This finger screw sets the cutting depth of a small plane, moving 2.45 mm forward and 1.75 mm back from its middle position. All places are measured rearward from the axis of its nut, which is 7.98 mm across and threaded M4 x 0.35: a yoke with a 4.0 mm bore lies from 8.25 to 12.85, with a 1.8 mm threaded collar before it; a wall at 15.8 must stop the backward travel, and has an opening 8 wide that reaches only 2.2 mm below the screw's axis; the blade's tail ends at 23.5, just above the screw. Ahead of the nut's axis there is 6.7 mm of room. Fingers, sometimes damp, apply 0.2 Nm. The product needs 1,500 yearly.

Thread, bearing, stop and knob share one axis, so this is one turned piece. I use 303 stainless, passivated, because damp fingers hold it and it runs in brass.

The thread reaches 3 mm past the nut's axis. That gives 7 mm of engagement in the middle position and still 5.25 mm, or 15 turns, with the screw right back.

The journal is 3.98 mm, for 0.02 of play in the yoke. The thread runs 0.2 mm into the yoke's place, so the collar can be run up until only about 0.01 mm of end play is left. Thread locker fixes it there; drawn tight, it would clamp the yoke and the screw would not turn.

A 6 mm flange, 1.2 thick, pushes the yoke. Its rear face is at 14.05, 1.75 mm before the wall. Its rim reaches 3 mm below the axis, 0.8 more than the opening, so it cannot slip through.

The 4 mm shank carries the head out to 26.5, 3 mm behind the blade's tail. The head is 8.5 mm across with 24 straight flutes and a low dome.

The model, in CadQuery:

```python
"""Adjuster."""

import cadquery as cq

BREAK, FINE_BREAK = 0.3, 0.2  # chamfers on handled edges and on small turned ones
DRIVE_AT = 47.6
ADJUSTER_AT, ADJUSTER_D, ADJUSTER_H, ADJUSTER_DOME, ADJUSTER_FLUTES = 63.5, 8.5, 3.8, 1.4, 24
FEED_D = 4
FEED_PITCH = 0.35
FEED_ENGAGED = 7
ADVANCE = 7 * FEED_PITCH
COLLAR_D, COLLAR_T, FLANGE_T, JOURNAL_D = 6, 1.8, 1.2, 3.98  # the yoke lies between the adjuster's flange and a threaded collar
YOKE_L = 4.6
YOKE_PLAY = 0.01
SOCKET_D = 8
SOCKET_PLAY = 0.02
FLUTE_DEPTH = 0.4
YOKE_AT = DRIVE_AT - YOKE_L / 2
COLLAR_AT = YOKE_AT - YOKE_PLAY - COLLAR_T
SWIVEL_D = SOCKET_D - SOCKET_PLAY
SWIVEL_AT = COLLAR_AT - ADVANCE - SWIVEL_D / 2  # the nut's axis, measured like every _AT from the blade's cutting edge; forward, the collar meets the nut


def dome(diameter, height):
    """Radius of the sphere that gives a head this crown."""
    return (diameter**2 / 4 + height**2) / (2 * height)


def flutes(diameter, count, low, high):
    """The 90 degree grooves of a straight knurl."""
    return (
        cq.Workplane("XY", origin=(0, 0, low))
        .polarArray(diameter / 2, 0, 360, count)
        .polygon(4, 2 * FLUTE_DEPTH)
        .extrude(high - low)
    )


TIP_Z, YOKE_Z, WHEEL_Z = SWIVEL_D / 2 - FEED_ENGAGED, YOKE_AT - SWIVEL_AT, ADJUSTER_AT - SWIVEL_AT
THREAD_END, FLANGE_Z, SHANK_Z, WHEEL_RIM = YOKE_Z + FINE_BREAK, YOKE_Z + YOKE_L, YOKE_Z + YOKE_L + FLANGE_T, WHEEL_Z + ADJUSTER_H

screw = (
    cq.Workplane("XZ")
    # tip
    .moveTo(0, TIP_Z)
    .lineTo(FEED_D / 2 - BREAK, TIP_Z)
    .lineTo(FEED_D / 2, TIP_Z + BREAK)
    # journal
    .lineTo(FEED_D / 2, THREAD_END)
    .lineTo(JOURNAL_D / 2, THREAD_END + FINE_BREAK)
    .lineTo(JOURNAL_D / 2, FLANGE_Z)
    # flange
    .lineTo(COLLAR_D / 2, FLANGE_Z)
    .lineTo(COLLAR_D / 2, SHANK_Z)
    .lineTo(FEED_D / 2, SHANK_Z)
    # head
    .lineTo(FEED_D / 2, WHEEL_Z)
    .lineTo(ADJUSTER_D / 2 - BREAK, WHEEL_Z)
    .lineTo(ADJUSTER_D / 2, WHEEL_Z + BREAK)
    .lineTo(ADJUSTER_D / 2, WHEEL_RIM)
    # dome
    .radiusArc((0, WHEEL_RIM + ADJUSTER_DOME), -dome(ADJUSTER_D, ADJUSTER_DOME))
    .close()
    .revolve(360, (0, 0, 0), (0, 1, 0))
    .cut(flutes(ADJUSTER_D, ADJUSTER_FLUTES, WHEEL_Z, WHEEL_RIM + ADJUSTER_DOME))
)

result = screw
```
